A toy quadcopter's motor drives each propeller through one spur stage of 6.4 to 1, and this is the small wheel on the motor's knurled shaft, which is 1.00 mm thick and 5 mm long. Measured from the motor's face, the acetal mating gear lies between 1.6 and 4.0 mm, with 0.15 mm of float either way; it has 64 teeth of module 0.3, a 20 degree pressure angle, a profile shift of -0.2 and a tip diameter of 19.7 mm, and its axis is 11.1 mm away. The wheel turns at up to 38,400 rpm, carries 1.3 mN m when the rotor is blocked, must pass a 4.6 mm hole on its motor during assembly, and is needed 400,000 times a year.

The ratio gives 64 / 6.4 = 10 teeth. A shift of +0.2 answers the gear's -0.2, so the centres stay at 11.1 mm while the small wheel's teeth get thicker. The tip diameter is 3.7 mm, which passes the 4.6 mm hole.

PA6 runs well against acetal, and injection moulding suits so small a wheel in this number. Teeth and bore are formed in the same mould half, so they run true to each other.

The wheel is 3.2 mm wide against the gear's 2.4 mm, so the float never shortens the contact. A blocked rotor puts 1.3 mN m / 1.5 mm = 0.87 N on a tooth. At its tip, on a root 0.39 mm thick, that means about 10 MPa, well within nylon's strength.

The 0.97 mm bore presses on the knurl, with a lead-in at the motor's end. About 0.65 mm of wall remains under the teeth.

The part in FreeCAD (millimetres):

```python
"""Pinion. z = 0 is its end away from the motor, 4.3 mm from the motor's face, and z points toward the motor; pressed home, it leaves 1.1 mm free before that face."""

import math
import FreeCAD as App
import Part
from FreeCAD import Vector

MODULE = 0.3
PINION_TEETH = 10
SHIFT = 0.2
BACKLASH = 0.05
DEDENDUM = 1.4
PINION_W = 3.2
PINION_BORE = 0.97


def teeth(count, shift):
    """Involute teeth, 20 degrees, the first of them on +x."""
    pressure, pitch_r = math.radians(20), MODULE * count / 2
    base, tip, root = pitch_r * math.cos(pressure), pitch_r + MODULE * (1 + shift), pitch_r - MODULE * (DEDENDUM - shift)
    involute = lambda a: math.tan(a) - a
    thick = MODULE * (math.pi / 2 + 2 * shift * math.tan(pressure)) - BACKLASH
    half = lambda r: thick / (2 * pitch_r) + involute(pressure) - involute(math.acos(min(base / r, 1)))
    start = max(base, root)

    def at(r, side, k):
        angle = 2 * math.pi * k / count + side * half(r)
        return Vector(r * math.cos(angle), r * math.sin(angle), 0)

    edges = []
    for k in range(count):
        if start > root:
            edges.append(Part.LineSegment(at(root, -1, k), at(start, -1, k)).toShape())
        edges.append(Part.Arc(at(start, -1, k), at((start + tip) / 2, -1, k), at(tip, -1, k)).toShape())
        edges.append(Part.LineSegment(at(tip, -1, k), at(tip, 1, k)).toShape())
        edges.append(Part.Arc(at(tip, 1, k), at((start + tip) / 2, 1, k), at(start, 1, k)).toShape())
        if start > root:
            edges.append(Part.LineSegment(at(start, 1, k), at(root, 1, k)).toShape())
        edges.append(Part.LineSegment(at(root, 1, k), at(root, -1, (k + 1) % count)).toShape())
    return Part.Face(Part.Wire(edges))


pinion = teeth(PINION_TEETH, SHIFT).extrude(Vector(0, 0, PINION_W))
pinion = pinion.cut(Part.makeCylinder(PINION_BORE / 2, PINION_W))
pinion = pinion.cut(Part.makeCone(PINION_BORE / 2, PINION_BORE / 2 + 0.15, 0.3, Vector(0, 0, PINION_W - 0.3)))

result = pinion
Part.show(result)
```
